This keel section joins a ducted thruster to the pipe hull of a small underwater vehicle. Five a year, for fresh and salt water.

From the hull's centre (x aft, y starboard, z up):

- Pipe: 63 mm diameter.
- Fairing ends fore and aft: 18 mm radius about z = -28, with tongues above z = -38.6 from x = ±51 to ±61, full depth beyond, and M3 inserts at x = ±56.
- Thruster axis: z = -83.5. Duct radius 40.6 from x = 15 to 24, falling to 38.4 at 48. Strut: 14 wide, x = -31 to 30, top at z = -42, M3 nuts at x = -11 and 7.5.
- Thrust: 25 N both ways.
- Relief valve at x = -41, leaning 10° to starboard, seat 30.7 from the axis, head 15 mm across and 7 high, with 12 mm flats fore and aft above a 2.5 mm flange. Its plug, 8 mm across, stands 2.5 mm out of the head; it is unscrewed from below and must not turn the valve.
- Magnetic key: 7.6 mm shank, slimmed to 7.2 over the 5 mm at its tip, with an O-ring there for an 8 mm bore, along y at x = 38, z = -36.8, tip at y = -10; 50 N sideways at its head.

Thrust, valve and key all meet here, in a shape that must also continue the fairing. PETG printing makes the pockets in one piece. It lies on its saddle, with the thruster's seat on top.

The body keeps the 18 mm radius. Its two tongues, 7.4 mm thick, lap under the neighbours' and take one M3 screw each. The thrust acts 45 mm below this joint, so the screws, 112 mm apart, see only 25 × 45 / 112 = 10 N from tipping.

The strut sits in a slot with 0.2 mm of play a side, and the duct in a hollow with 0.3. Two screws with their heads under the pipe clamp 5.8 mm of keel. They are fitted before the keel goes on, and the pipe then covers them.

Two cheeks 12.4 mm apart hold the valve's flats, and a 9 mm hole gives access to its plug.

The key's hole is 22 mm long. The slim tip stays clear of it, so it guides the shank for 16.5 mm, and a side groove lets water out past its O-ring. Only 1.2 mm is left above the hole, where the pipe backs it.

The part in CadQuery (millimetres):

```python
"""Lower middle. The keel: a seat for the duct and a slot for the thruster's upper arm."""

import cadquery as cq

HULL_R, HULL_WALL, HULL_L = 31.5, 3, 250  # PVC pressure pipe 63 x 3, EN 1452
VALVE_X, VALVE_LEAN = -41, 10  # the relief valve, in the keel, leans to starboard so that a straight driver passes the thruster's strut and motor pod, which reach forward below the keel
VALVE_THREAD = 8
VALVE_D = 15
VALVE_H = 7
VALVE_FLANGE = 2.5
VALVE_FLATS = 12
VALVE_SEAT = 30.7
VALVE_PLAY = 0.4
LOWER = dict(r=18, z=-28, lap=(51, 61), step=-38.6, seat=-45.6)
GLUE, SEAM = 0.1, 0.2
EDGE = 0.4  # feather edges of the prints are broken
SWITCH_KEY_AT = (38, -10, -36.8)
SWITCH_KEY_HOLE = 8
SWITCH_KEY_D = 7.6
KEY_GUIDE, KEY_VENT = 22.7, 1.6  # the length of its hole
M3_CLEAR = 3.4
M3_HEAD = 6.2
PROP_DROP = 83.5
DUCT_OUTSIDE = [(15, 40.6), (24, 40.6), (36, 39.8), (48, 38.4)]  # x, radius
ARM_W = 14
PAD_Z = 41.5
PAD_X = (-31, 30)
SLOT_LIP = -44
BOLT_X = (-11, 7.5)
BOLT_SEAT = -36.2


def fairing_middle(f):
    """A middle section: its two outer tongues lie on the end sections."""
    step_x = f["lap"][0] - SEAM + HULL_L / 2
    screws = [(side * sum(f["lap"]) / 2, 0) for side in (-1, 1)]
    return (
        cq.Workplane("YZ")
        .center(0, f["z"])
        .circle(f["r"])
        .extrude(f["lap"][1] - SEAM, both=True)
        .cut(cq.Workplane("YZ").circle(HULL_R + GLUE).extrude(HULL_L / 2, both=True))
        .cut(
            cq.Workplane("XY", origin=(0, 0, f["step"]))
            .pushPoints([(-step_x, 0), (step_x, 0)])
            .rect(HULL_L, 2 * HULL_R)
            .extrude(-f["step"])
        )
        .cut(cq.Workplane("XY").pushPoints(screws).circle(M3_CLEAR / 2).extrude(-2 * HULL_R))
        .cut(cq.Workplane("XY", origin=(0, 0, f["seat"])).pushPoints(screws).circle(M3_HEAD / 2).extrude(-2))
    )


middle = fairing_middle(LOWER).edges("|X").edges(">Z").chamfer(EDGE)

seat = [(x, r + 0.3 - PROP_DROP) for x, r in DUCT_OUTSIDE]
front, back = seat[0][0] - 1.9, seat[-1][0] + 1.3
duct = (
    cq.Workplane("XZ")
    .polyline([(front, -PROP_DROP), (front, seat[0][1]), *seat[1:-1], (back, seat[-1][1]), (back, -PROP_DROP)])
    .close()
    .revolve(360, (0, -PROP_DROP), (1, -PROP_DROP))
)
middle = middle.cut(duct)

slot = (
    cq.Workplane("XY", origin=(sum(PAD_X) / 2, 0, PAD_Z - PROP_DROP))
    .slot2D(PAD_X[1] - PAD_X[0] + 0.4, ARM_W + 0.4)
    .extrude(-10)
)
lip_x = (PAD_X[0] + ARM_W / 2, front + 2)
lips = (  # blunt lips
    cq.Workplane("XY", origin=(sum(lip_x) / 2, 0, SLOT_LIP))
    .rect(lip_x[1] - lip_x[0], ARM_W + 2.8)
    .extrude(-2 * HULL_R - SLOT_LIP)
)
middle = middle.cut(slot).cut(lips)

bolts = [(x, 0) for x in BOLT_X]
middle = middle.cut(cq.Workplane("XY").pushPoints(bolts).circle(M3_CLEAR / 2).extrude(-2 * HULL_R))
middle = middle.cut(cq.Workplane("XY", origin=(0, 0, BOLT_SEAT)).pushPoints(bolts).circle(M3_HEAD / 2).extrude(10))

# two cheeks hold the valve by its flats while its plug is turned
wide, cheek, ledge, floor = VALVE_D / 2 + VALVE_PLAY, (VALVE_FLATS + VALVE_PLAY) / 2, VALVE_FLANGE + VALVE_PLAY, VALVE_H + VALVE_PLAY
half = [(wide + 1, HULL_WALL), (wide + 1, -ledge), (cheek + 0.6, -ledge), (cheek, -ledge - 0.6), (cheek, -floor)]
valve = (
    cq.Workplane("XZ", origin=(VALVE_X, 0, -VALVE_SEAT))
    .polyline(half + [(-x, z) for x, z in reversed(half)])
    .close()
    .extrude(VALVE_D, both=True)
    .intersect(cq.Workplane("XY", origin=(VALVE_X, 0, HULL_WALL - VALVE_SEAT)).circle(wide).extrude(-HULL_R))
    .union(cq.Workplane("XY", origin=(VALVE_X, 0, -VALVE_SEAT)).circle((VALVE_THREAD + 1) / 2).extrude(-HULL_R))
    .rotate((0, 0, 0), (1, 0, 0), VALVE_LEAN)
)
middle = middle.cut(valve)

key_r, mouth_r = SWITCH_KEY_HOLE / 2, SWITCH_KEY_HOLE / 2 + 0.7
key = (
    cq.Workplane("XY", origin=SWITCH_KEY_AT)
    .polyline([
        (0, 0),
        (key_r, 0),
        (key_r, KEY_GUIDE - (mouth_r - key_r)),
        (mouth_r, KEY_GUIDE),
        (mouth_r, KEY_GUIDE + HULL_R),
        (0, KEY_GUIDE + HULL_R),
    ])
    .close()
    .revolve(360, (0, 0), (0, 1))
)
vent = (  # a groove lets the water out past the key's O-ring
    cq.Workplane("XZ", origin=SWITCH_KEY_AT)
    .center(-SWITCH_KEY_D / 2, 0)
    .circle(KEY_VENT / 2)
    .extrude(-KEY_GUIDE)
)
middle = middle.cut(key).cut(vent)

result = middle
```
